- 50-tooth reduction wheel in a servo; it must reach down round a fixed post that stands on its own axis.
- Datum: wheel axis, z up from the lower face of its teeth; mm.
- Driving pinion: 11 teeth, module 0.3, 20°, shift +0.45; 9.2 from the axis, z −0.3 to 1.6.
- Post: under 8 across up to z 1.4, then 5.2 across up to z 3.4, then 3 across, ending in a thrust face at z 3.6.
- Carried pinion: rests on that thrust face. Its 10 teeth (module 0.4, shift +0.45) are turned down to 4.3 across for z 3.6–5.2; it is fitted from above.
- Room on the driving pinion's side: a gear 6.3 across stands on the same axis above z 1.6, and above z 5.5 a wheel sweeps in to 1.85 from the axis.
- 0.22 N·m at stall, 1,320 rpm, greased.
- Needed yearly: 50,000.

The post fills the middle and the pinion's seat lies above it, so the wheel becomes a hat. Its toothed brim is 1.3 mm thick and stays 0.3 mm below the neighbouring gear. The crown is 11 mm outside and 8.6 mm inside, which clears the post by 0.3 mm or more all round and the gear beside it by 0.55 mm. The crown's top ends 0.3 mm under the sweeping wheel.

The tooth load is 0.22 N·m / 7.54 mm = 29 N, about 250 MPa at the foot of such small teeth. That is too near the yield of brass, so I use case-hardened 16MnCr5.

The hat is turned from bar, its crown broached and its brim hobbed before hardening. The crown's top is 1.6 mm thick, the full length of the pinion's stub. The broached grooves grip the stub's teeth and drive on their flanks; a countersink on top leads them in.

The part in CadQuery (millimetres):

```python
"""Second wheel."""

import math
import cadquery as cq


class Gear:
    def __init__(self, module, teeth, shift, tip, face, angle=20, backlash=0.015):
        self.module = module
        self.teeth = teeth
        self.shift = shift
        self.tip = tip
        self.face = face
        self.angle = angle
        self.backlash = backlash


class Stub:
    def __init__(self, d, pilot, length, press):
        self.d = d
        self.pilot = pilot
        self.length = length
        self.press = press


SEAM_Z = 16.3  # seam of middle case and gear cover, and top of the gear deck
LEAD_IN = 0.3
FIRST_WHEEL = Gear(0.3, 54, -0.16, 16.7, 1, backlash=0.045)
FIRST_PINION = Gear(0.3, 11, 0.45, 4.1, 1.9)
SECOND_WHEEL = Gear(0.3, 50, -0.28, 15.4, 1.3, backlash=0.035)
SECOND_PINION = Gear(0.4, 10, 0.45, 5.1, 2.3, backlash=0.01)
THIRD_WHEEL = Gear(0.4, 36, -0.45, 14.7, 2, backlash=0.015)
THIRD_PINION = Gear(0.5, 10, 0.45, 6.3, 3.9, backlash=0.01)
ROOT_ROUND = 0.3  # in modules
SECOND_STUB = Stub(4.3, 3.8, 1.6, 0.015)
HAT_D, HAT_BORE = 11, 8.6  # the second wheel's crown
BUSH_PROUD = 0.2
GEAR_GAP = 0.3
FIRST_Z = SEAM_Z + BUSH_PROUD
SECOND_Z = FIRST_Z + FIRST_WHEEL.face + GEAR_GAP
THIRD_Z = FIRST_Z + FIRST_WHEEL.face + FIRST_PINION.face
THIRD_WHEEL_Z = THIRD_Z + THIRD_PINION.face
TRAIN_TOP_Z = THIRD_WHEEL_Z + THIRD_WHEEL.face
HAT_TOP_Z = TRAIN_TOP_Z - SECOND_PINION.face
HAT_SEAT_Z = HAT_TOP_Z - SECOND_STUB.length


def polar(radius, angle):
    return radius * math.cos(angle), radius * math.sin(angle)


def root_d(gear):
    return gear.module * (gear.teeth - 2.5 + 2 * gear.shift)


def half_tooth(gear, radius):
    """Half the angle that an involute tooth covers at a radius."""
    pressure = math.radians(gear.angle)
    pitch_r = gear.module * gear.teeth / 2
    thickness = gear.module * (math.pi / 2 + 2 * gear.shift * math.tan(pressure)) - gear.backlash
    roll = math.acos(min(pitch_r * math.cos(pressure) / radius, 1))
    return thickness / (2 * pitch_r) + math.tan(pressure) - pressure - math.tan(roll) + roll


def teeth(gear, tip=None):
    """A gear's outline with round roots and a tooth on +X."""
    tip_r, root_r = (tip or gear.tip) / 2, root_d(gear) / 2
    foot_r = max(root_r + ROOT_ROUND * gear.module, gear.module * gear.teeth / 2 * math.cos(math.radians(gear.angle)))
    middle_r = (foot_r + tip_r) / 2
    foot, flank, crest = (half_tooth(gear, r) for r in (foot_r, middle_r, tip_r))
    step = 2 * math.pi / gear.teeth
    outline = cq.Workplane("XY").moveTo(*polar(foot_r, -foot))
    for middle in (k * step for k in range(gear.teeth)):
        outline = (
            outline
            .threePointArc(polar(middle_r, middle - flank), polar(tip_r, middle - crest))
            .threePointArc(polar(tip_r, middle), polar(tip_r, middle + crest))
            .threePointArc(polar(middle_r, middle + flank), polar(foot_r, middle + foot))
            .threePointArc(polar(root_r, middle + step / 2), polar(foot_r, middle + step - foot))
        )
    return outline.close()


def funnel(z, mouth, throat, angle=90):
    """A lead-in from z down."""
    height = (mouth - throat) / 2 / math.tan(math.radians(angle / 2))
    return cq.Workplane(obj=cq.Solid.makeCone(mouth / 2, throat / 2, height, cq.Vector(0, 0, z), cq.Vector(0, 0, -1)))


def stub_mouth(stub):
    return stub.pilot + 2 * LEAD_IN


def toothed_hole(depth, pinion, stub):
    """A drilled hole with broached grooves, which grip the stub's teeth on their tips and drive them on their flanks."""
    groove = Gear(pinion.module, pinion.teeth, pinion.shift, stub.d - stub.press, depth, pinion.angle, backlash=0)
    return teeth(groove).extrude(depth).union(cq.Workplane("XY").circle(stub.pilot / 2).extrude(depth))


def stub_seat(top, pinion, stub):
    """A wheel's toothed hole, with a lead-in on the side from which the pinion is pressed in."""
    return toothed_hole(top, pinion, stub).union(funnel(top, stub_mouth(stub), stub.pilot - LEAD_IN))


wheel = (
    teeth(SECOND_WHEEL).extrude(SECOND_WHEEL.face)
    .union(cq.Workplane("XY").circle(HAT_D / 2).extrude(HAT_TOP_Z - SECOND_Z))
    .cut(cq.Workplane("XY").circle(HAT_BORE / 2).extrude(HAT_SEAT_Z - SECOND_Z))
    .cut(stub_seat(HAT_TOP_Z - SECOND_Z, SECOND_PINION, SECOND_STUB))
)

result = wheel
```
